Four of these grip the rubber tracks of a toy tank at its front and rear wheels, 80,000 a year. Measured from the tyre's middle plane, outward positive, the hub has a drum 29 mm across from -6.3 to 3, a collar 24.2 across to 5.3 and a rim 23 across to 7.3; six round ribs of radius 0.7, centred 14.3 from the axis, run along the drum. The track's inner face lies 17.8 from the axis. Its square guides stand 2 mm inward; the three rows near the tyre lie at -9.2 to -7.8, 2.2 to 3.6 and 7.8 to 9.2. The track is stretched to 2.1 N, and the tyre must pass at least 0.8 N to it by friction on dusty floors. Pupils fit it by hand.

Friction and hand fitting both call for a soft material, and TPE can be injection moulded with its tread.

The guides set the width: 15 mm leaves 0.3 to the outer rows. The middle row runs in a groove 2 wide and 1.5 deep, which keeps the same 0.3 on each side and 1.5 mm of tyre beneath, or 0.7 over the notches for the hub's ribs.

The body is 34.4 across. Four staggered rows of 18 studs stand 0.8 higher, to a radius of 18, so the track presses them in by 0.2. The third row lies at 0.5, where its feet, 2.8 across, end flush with the groove's wall at 1.9. At 0.6 they would stand 0.1 into the groove, which would leave the guides only 0.2 there and make a small undercut in the mould.

Inside, the seat is 0.6 smaller than the drum. A 2.2 mm side wall closes on the rim, and a 1.2 mm lip with a 27 mm bore hooks behind the drum, so the tyre can't walk off sideways. Six notches take the hub's ribs and carry the torque.

Four mould splits form studs and groove and draw out first. The soft tyre can then swell as it is stripped off the core.

The part in CadQuery (millimetres):

```python
"""End tyre."""

import cadquery as cq

TYRE_R, TYRE_W, TYRE_SHOULDER_R = 17.2, 15, 1.2
TYRE_WALL, TYRE_STRETCH = 2.2, 0.3
STUD_H, STUD_D, STUD_TIP_D, STUDS, STUD_ROWS = 0.8, 2.8, 1.7, 18, (-5.3, -2.4, 0.5, 5.3)  # the feet beside the groove end flush with its walls
RIM_R = 11.5
DRUM_R = 14.5
TYRE_LIP_T = 1.2
TYRE_LIP_R = 13.5
KEYS, KEY_R, KEY_AT = 6, 0.7, 14.3  # round ribs on the drum that drive the tyre
ROAD_W = 9.4
LINK_W = 1.4
GUIDE_PLAY = 0.3
GROOVE_R, GROOVE_W, GROOVE_Z = 15.7, LINK_W + 2 * GUIDE_PLAY, ROAD_W - TYRE_W / 2

bead = RIM_R - TYRE_STRETCH
seat = DRUM_R - TYRE_STRETCH
wall_z = TYRE_W / 2 - TYRE_WALL
lip_z = TYRE_LIP_T - TYRE_W / 2

tyre = (
    cq.Workplane("XZ")
    .moveTo(bead, TYRE_W / 2)
    .lineTo(TYRE_R - TYRE_SHOULDER_R, TYRE_W / 2)
    .tangentArcPoint((TYRE_SHOULDER_R, -TYRE_SHOULDER_R))
    # for a row of the track's guides
    .lineTo(TYRE_R, GROOVE_Z + GROOVE_W)
    .lineTo(GROOVE_R, GROOVE_Z + GROOVE_W)
    .lineTo(GROOVE_R, GROOVE_Z)
    .lineTo(TYRE_R, GROOVE_Z)
    .lineTo(TYRE_R, TYRE_SHOULDER_R - TYRE_W / 2)
    .tangentArcPoint((-TYRE_SHOULDER_R, -TYRE_SHOULDER_R))
    # a deep side wall outside, a short lip inside
    .lineTo(TYRE_LIP_R, -TYRE_W / 2)
    .lineTo(TYRE_LIP_R, lip_z)
    .lineTo(seat, lip_z)
    .lineTo(seat, wall_z)
    .lineTo(bead, wall_z)
    .close()
    .revolve(360, (0, 0), (0, 1))
)

keys = (
    cq.Workplane("XY", origin=(0, 0, wall_z))
    .polarArray(KEY_AT, 180 / KEYS, 360, KEYS)
    .circle(KEY_R)
    .extrude(lip_z - wall_z)
)

stud = (
    cq.Workplane("XZ")
    .polyline([
        (TYRE_R - STUD_H, 0),
        (TYRE_R - STUD_H, -STUD_D / 2),
        (TYRE_R + STUD_H, -STUD_TIP_D / 2),
        (TYRE_R + STUD_H, 0),
    ])
    .close()
    .revolve(360, (0, 0), (1, 0))
)
studs = cq.Workplane("XY").newObject([
    stud.rotate((0, 0, 0), (0, 0, 1), (k + row % 2 / 2) * 360 / STUDS).translate((0, 0, z)).val()
    for row, z in enumerate(STUD_ROWS) for k in range(STUDS)
])

result = tyre.cut(keys).union(studs)
```
